At the corner of a 200 A cable connector, this part passes current from an aluminium barrel, 15.875 mm across and friction-welded to its end face, to a contact rod set square to it. The rod's axis lies 17 mm from the weld, and its 12.7 mm shoulder seats 4.7 mm short of the barrel's axis; from the shoulder a 3/8-16 stud reaches 16.5 mm, with 2.4 mm of thread run-out at its root, and is tightened to 13.6 N·m. The joint is pushed head first up a 15.5 mm rubber bore that ends 26.5 mm from the weld, with a clear pocket behind for the stud's tip. Yearly need: 100,000.

The threaded joint carries both current and clamping force, so the head is copper. It is turned from 15.875 mm bar, the barrel's own size, and ends 26 mm from the weld with a 2 mm chamfer that opens the rubber bore.

After welding, one set-up mills the flat and drills and taps the hole, so both are true to the finished joint. At 4.7 mm from the axis the flat is 12.8 mm wide, just enough for the whole 12.7 mm shoulder. A deeper flat would cost thread.

A counterbore, 9.7 mm across and 2.6 mm deep, swallows the stud's run-out so that the shoulder seats. It leaves 53 mm² of bearing face. The hole goes right through, as the stud is longer than the head is thick. About 9.3 mm of thread engages, slightly under one diameter. Beside the flat, 169 mm² of copper carries 200 A at 1.2 A/mm².

The model, in CadQuery:

```python
"""Lug head."""

import cadquery as cq

LUG_D, HEAD_LONG, HEAD_TIP, HEAD_CHAMFER, FLAT_X, FLAT_LONG = 15.875, 26, 9, 2, -4.7, 18
THREAD_D = 9.525
COUNTERBORE_D, COUNTERBORE_DEEP = 9.7, 2.6  # takes the thread's run-out

head = cq.Workplane("XY").circle(LUG_D / 2).extrude(HEAD_LONG)
head = head.faces(">Z").edges().chamfer(HEAD_CHAMFER)

flat = cq.Workplane("XY", origin=(FLAT_X - LUG_D, 0, HEAD_LONG - FLAT_LONG)).box(
    LUG_D, LUG_D, FLAT_LONG, centered=(False, True, False)
)
head = head.cut(flat)

flat_plane = cq.Plane(origin=(FLAT_X, 0, HEAD_LONG), xDir=(0, 0, 1), normal=(-1, 0, 0))
head = (
    head.copyWorkplane(cq.Workplane(flat_plane))
    .pushPoints([(-HEAD_TIP, 0)])
    .cboreHole(THREAD_D, COUNTERBORE_D, COUNTERBORE_DEEP)
)

result = head
```
